A relief valve must keep the return stroke of a hydraulic wrench below 200 bar. Design its moving pin; 500 a year.

Datum: the seat's sharp edge, round a 3.1 mm hole, with z toward the spring. A 5.2 mm guide hole runs from z = 4 to 15 and opens into a 10.2 mm bore. The spring is 9.6 mm outside and 6.0 mm inside, and gives 135 N when its foot is at z = 18. Its far end rests on a set screw at z = 37. Squeezing it more than 1.5 mm beyond that would tire it.

The pump idles over this valve between strokes, passing up to 1.3 L/min, so it is open for much of its life. Oil leaves sideways between seat and guide.

The seat's 3.1 mm hole has 7.55 mm², so 135 N opens it at 179 bar, safely under 200. The pin's task is to close that edge cleanly for years. Its point is a cone of 60 degrees, which centres itself while the 5 mm stem has 0.2 mm of play in its guide. Long idling wears the cone, so the pin is 100Cr6, hardened through, with cone and stem ground.

A 9.5 mm head carries the spring at z = 18. The head's underside is at 16, 1 mm above the floor of the bore, so the pin always lands on its seat and never on the housing.

From the head, a 5.2 mm pin runs up inside the spring and keeps it straight. It ends at z = 35.5 and so meets the set screw after 1.5 mm of lift, which protects the spring. Inside corners have 0.5 mm radii against cracks in hardening. The pin is turned from both ends.

The part in CadQuery (millimetres):

```python
"""Retract poppet. Here z = 0 lies 13 mm above the seat's edge, toward the spring."""

from math import radians, tan
import cadquery as cq

ROOT_R = 0.5  # inside corners of hardened pins
SEAT_Z = -13
HOUSING_FLOOR = 2
STEM_D = 5
RETRACT_SEAT_D = 3.1
CONE_ANGLE = 30
PRESET_LIFT = 1.5
PRESET_SPRING_FITTED = 19
PRESET_SPRING_Z = 5
PRESET_PIN_D = 5.2


def turned(*corners):
    """Revolves an outline of (diameter, z) corners."""
    return (
        cq.Workplane("XZ")
        .polyline([(d / 2, z) for d, z in corners])
        .close()
        .revolve(360, (0, 0, 0), (0, 1, 0))
    )


def cone(seat_d, stem=STEM_D):
    """Corners of a poppet's point as it lies on its seat."""
    run = 1 / (2 * tan(radians(CONE_ANGLE)))
    tip = SEAT_Z - (seat_d - 0.6) * run
    return (0, tip), (0.6, tip), (stem, SEAT_Z + (stem - seat_d) * run)


def spring_head(underside):
    """Corners of the head that takes a preset spring, with the pin that ends the lift on the set screw."""
    top = PRESET_SPRING_Z + PRESET_SPRING_FITTED - PRESET_LIFT
    return (
        (9.5, underside),
        (9.5, PRESET_SPRING_Z),
        (PRESET_PIN_D, PRESET_SPRING_Z),
        (PRESET_PIN_D, top - 0.5),
        (PRESET_PIN_D - 1, top),
        (0, top),
    )


underside = HOUSING_FLOOR + 1

# the stem and the pin meet the head in rounded roots
result = (
    turned(*cone(RETRACT_SEAT_D), (STEM_D, underside), *spring_head(underside))
    .edges(
        cq.selectors.BoxSelector(
            (-3, -3, underside - 0.1),
            (3, 3, PRESET_SPRING_Z + 0.1),
            boundingbox=True,
        )
    )
    .fillet(ROOT_R)
)
```
